The head of a round robot needs a cover below its lid. Datum: the lid's underside, on the robot's axis.
- Lid: aluminium disc, 288 mm across, 6 mm thick. Four ribs carry it and touch it up to 123 mm from the axis. The cover hangs from the lid and bears no payload.
- A laser scanner looks out underneath; nothing may hang lower than 200 mm.
- The robot's shoulder below is 636 mm across; stay within it.
- Two aerial covers, 212 mm long, lie along the side on cradles 17 mm high, 67° left and right of the front as one faces it. Up the slope from the lower rim, their screws (4 mm) come at 32 and 147 mm on the left, 74 and 189 mm on the right. Each needs a 12 mm cable hole at 100 mm.
- A console at the rear takes M5 screws at 30 and 170 mm.
- Spilt drinks must run off outside. 10 a year.

A round, sloping shell at ten a year suits spinning: it needs one former and leaves no seam for a spill to enter. I use 2 mm 5052 aluminium, which spins well and can be welded to the aluminium lid.

At the top a flat rim, 276 mm outside and 250 mm inside, lies under the lid for the weld; beyond it the bend begins, with an outer radius of 6 mm. The weld is in stitches, which alone would leave the joint open to a spill that creeps in under the lid's edge, so a bead of polyurethane sealant closes it all round. The bead fills the groove between the lid's edge and the bend, about 4 mm high at its mouth, and goes in after powder coating, because the oven would spoil it. The 250 mm opening lets the ribs' heads through to the lid with about 2 mm to spare.

The side falls 195 mm to a foot 560 mm across, which keeps its lowest edge about 4 mm above the scanner's limit. That makes the slope 239 mm long. The right aerial ends 24 + 212 = 236 mm up, so it just fits. The left one reaches 18 mm past the foot, but its cradle holds it out so far that its lowest point is 195 mm below the lid's underside, still above the scanner's limit.

Screw holes are 4.5 mm for the aerials and 5.5 mm for the console, drilled after spinning. The lower rim's edges are broken by 0.3 mm before powder coating.

The part in build123d (millimetres):

```python
"""Cone. Heights are above the floor: the lid's underside is z = 930. Bearings are degrees from the front (-y), positive to the right as one faces it."""

import math
from build123d import *

SKIN = 2
EDGE_BREAK = 0.3
CLEAR = {3: 3.4, 4: 4.5, 5: 5.5, 6: 6.6, 8: 9}  # ISO 273 clearance holes
SPIN_BEND = 4
CONE_LOW, CONE_TOP, CONE_R, CONE_TOP_R, CONE_HOLE = 735, 930, 280, 141, 250
CONE_LEAN = math.degrees(math.atan2(CONE_R - CONE_TOP_R, CONE_TOP - CONE_LOW))
AERIAL_BEARING = 67
AERIAL_STARTS = (-18, 24)  # up the slope from the cone's foot: left, right
AERIAL_SCREWS = (50, 165)  # along the cover
AERIAL_CABLE_AT = 100
AERIAL_HOLE = 12
CONSOLE_SCREWS = (30, 170)


def sin(angle):
    return math.sin(math.radians(angle))


def cos(angle):
    return math.cos(math.radians(angle))


def facing(bearing):
    """Turns +x to that bearing."""
    return Rot(0, 0, bearing - 90)


def on_cone(along, out=0):
    """On the cone's +x side, measured up the slope from its foot: z points outward, x along the rim, y up the slope."""
    foot = Plane((CONE_R, 0, CONE_LOW), x_dir=(0, 1, 0), z_dir=(cos(CONE_LEAN), 0, sin(CONE_LEAN)))
    return foot.location * Pos(0, along, out)


def wall_section(plane, points, thickness, bend):
    """The section of a bent or spun wall: its line runs through the points, and the metal lies to the right of it."""
    line = [Vector(p) for p in points]
    rights = [(b - a).normalized().cross(Vector(0, 0, 1)) for a, b in zip(line, line[1:])]
    mitres = [rights[0], *((a + b) / (1 + a.dot(b)) for a, b in zip(rights, rights[1:])), rights[-1]]
    other = [p + m * thickness for p, m in zip(line, mitres)]
    turns_right = [a.cross(b).Z < 0 for a, b in zip(rights, rights[1:])]
    with BuildSketch(plane) as section:
        Polygon(*line, *other[::-1], align=None)
        for outer, inner, right in zip(line[1:], other[1:], turns_right):
            for corner, radius in ((outer, bend + thickness * right), (inner, bend + thickness * (not right))):
                fillet(section.vertices().sort_by_distance(corner)[0], radius)
    return section.sketch


# The rim is stitch-welded to the lid; after coating, a bead of sealant closes the groove under the lid's edge all round
CONE_LINE = [(CONE_HOLE / 2, CONE_TOP), (CONE_TOP_R, CONE_TOP), (CONE_R, CONE_LOW)]
AERIAL_SIDES = list(zip((-AERIAL_BEARING, AERIAL_BEARING), AERIAL_STARTS))
AERIAL_SCREW_PLACES = [facing(b) * on_cone(start + along) for b, start in AERIAL_SIDES for along in AERIAL_SCREWS]
AERIAL_CABLE_PLACES = [facing(b) * on_cone(AERIAL_CABLE_AT) for b, _ in AERIAL_SIDES]
CONSOLE_AT = facing(180) * on_cone(0)
CONSOLE_SCREW_PLACES = [CONSOLE_AT * Pos(0, along, 0) for along in CONSOLE_SCREWS]
CONE_HOLES = [(CLEAR[4], AERIAL_SCREW_PLACES), (AERIAL_HOLE, AERIAL_CABLE_PLACES), (CLEAR[5], CONSOLE_SCREW_PLACES)]

with BuildPart() as cone:
    revolve(wall_section(Plane.XZ, CONE_LINE, SKIN, SPIN_BEND), Axis.Z)
    chamfer(cone.edges().filter_by(GeomType.CIRCLE).sort_by(SortBy.RADIUS)[-2:], EDGE_BREAK)
    for d, places in CONE_HOLES:
        with Locations(*places):
            Cylinder(d / 2, 4 * SKIN, mode=Mode.SUBTRACT)

result = cone.part
```
